The robot's battery covers are pulled down by toggle latches on the hull. Each latch has a wire loop, and the loop needs something on the cover to hook over. That is your part.

It goes on the cover's skirt, which is 3 mm aluminium sheet, 15 mm below the cover's top and 8 mm above the skirt's lower edge. The loop is 24 mm wide inside, of flat section 3.5 mm thick, and runs between 2.5 and 6 mm from the skirt's face. When shut, its end bears 5 mm above your part's centre. The latch can pull with 1,000 N, straight down along the skirt.

The operator works the latch with gloves on, often in the dark, so the loop must find its place and not slip off outward. Nothing may leak through the skirt. Mud and hosing are normal. 120 a year.

A round peg with a head suits a wire loop, whichever way the loop comes over it. The stem is 10 mm, so its top lies exactly where the loop's end bears. The head is 15 mm: it passes easily through the 24 mm loop, stops it from sliding off, and still ends within the skirt's lower edge.

The stem is 8 mm long under the head. The loop runs between 2.5 and 6 mm out, so there are 2 mm to spare before the head. That head is 3 mm thick with a 1 mm chamfer, which guides the loop on.

The pull acts 4.25 mm from the skirt: 1,000 × 4.25 / 98 = 43 MPa at the root. That is moderate even for 6061 softened by welding. Welding also avoids a hole in the skirt. The peg is turned from bar and painted with the cover.

The model, in CadQuery:

```python
"""Latch keeper."""

import cadquery as cq

result = (
    cq.Workplane("XY")
    .circle(10 / 2)
    .extrude(8)
    .faces(">Z")
    .workplane()
    .circle(15 / 2)
    .extrude(11 - 8)
    .faces(">Z")
    .edges()
    .chamfer(1)
)
```
